A small rover carries its battery and main circuit board in a two-part case on its deck; this is the lower half. Take the case's centre as datum, y rearward. The deck has four M4 nuts on a 64 x 82 mm rectangle, and long screws come down to them through the upper half, the board and this part. The board is 80 x 96 x 1.6 mm, and its top must lie level with the joint. Solder ends reach 2.5 mm below it. The upper half is 84 x 100 mm and takes three 2.2 mm tapping screws from below, at (0, -40) and (±34, 28). Servo leads, 1.6 mm thick, cross between case and deck. A hand may press on the case with 100 N, at worst over one corner. Indoors, 20,000 a year.

The part has to hold the board, carry a hand's weight and let cables under it. A shallow tray on four legs does all three in one moulding. Polycarbonate is chosen for its toughness; the walls are 1.6 mm.

The tray is 6 mm deep. Bosses round the seven screws and five slim posts support the board from below, with 2.8 mm free for the solder ends.

The legs are 11 mm long, which leaves the leads ample room. At its foot each has about 38 mm² round the screw hole, so 100 N on one leg gives 2.6 MPa. Thin ribs cross each leg and brace it against sideways pushes.

The small screws' heads sit in wells in the tray's underside. Everything draws along one axis, so the mould needs no slides.

The model, in build123d:

```python
"""Shield base, the case's lower half. Its origin is the case's centre at the height of the joint, with z up."""

import math
from build123d import *

draft = 1
shield_w, shield_l, shield_r = 84, 100, 6
shield_wall = 1.6
tray_h, leg_h = 6, 11
shield_screws = [(x, y) for x in (-32, 32) for y in (-41, 41)]
case_screws = [(0, -40), (-34, 28), (34, 28)]  # close the shield from below
case_seat = -3.6
shield_posts = [(-28, -19), (28, -19), (0, -19), (-10, 38), (14, 38)]
board_t = 1.6


def tan(a):
    return math.tan(math.radians(a))


def disc(d, at=(0, 0)):
    with BuildSketch() as face:
        with Locations(at):
            Circle(d / 2)
    return face.sketch


def pin(d, z0, z1, at=(0, 0), taper=draft):
    """A drafted round from z0, where it is d across, narrowing toward z1."""
    with BuildPart() as part:
        extrude(Plane.XY.offset(z0) * disc(d, at), z1 - z0, taper=taper)
    return part.part


def slab(length, width, radius, z0, z1, at=(0, 0), taper=draft):
    """A drafted block from z0, where it has these sizes, narrowing toward z1."""
    with BuildPart() as part:
        for z in (z0, z1):
            less = abs(z - z0) * tan(taper)
            with BuildSketch(Plane.XY.offset(z)):
                with Locations(at):
                    RectangleRounded(length - 2 * less, width - 2 * less, radius - less) if radius else Rectangle(length - 2 * less, width - 2 * less)
        loft(ruled=True)
    return part.part


def eased(room, end, radius=0.5):
    """A shell's hollow with the corners of its floor (end 0) or roof (-1) rounded."""
    with BuildPart() as part:
        add(room)
        fillet(part.edges().group_by(Axis.Z)[end], radius)
    return part.part


def tray_body():
    with BuildPart() as part:
        add(slab(shield_w, shield_l, shield_r, 0, -tray_h))
        fillet(part.edges().group_by(Axis.Z)[0], 1.5)
        add([pin(8.6, -tray_h, -tray_h - leg_h, at) for at in shield_screws])
        for x, y in shield_screws:
            for turn in (0, 90) if y > 0 else (0, 60, 120):
                with Locations(Pos(x, y) * Rot(0, 0, turn)):
                    add(slab(12 if y > 0 else 14.5, 1.5, 0, -tray_h, -tray_h - leg_h, taper=0.6))
    return part.part


def tray_wells():
    return [pin(4.7, -tray_h, case_seat, at) for at in case_screws]


with BuildPart() as room:
    add(eased(slab(shield_w - 2 * shield_wall, shield_l - 2 * shield_wall, shield_r - shield_wall, 0, shield_wall - tray_h), 0))
    add([pin(7.8, -tray_h, -board_t, at) for at in shield_screws + case_screws] + [pin(2.4, -tray_h, -board_t, at) for at in shield_posts], mode=Mode.SUBTRACT)
with BuildPart() as part:
    add(tray_body())
    add(room.part, mode=Mode.SUBTRACT)
    add([pin(4.7, 0, -tray_h - leg_h, at, 0.6) for at in shield_screws], mode=Mode.SUBTRACT)
    add(tray_wells(), mode=Mode.SUBTRACT)
    with Locations(*case_screws):
        Hole(1.2)

result = part.part
```
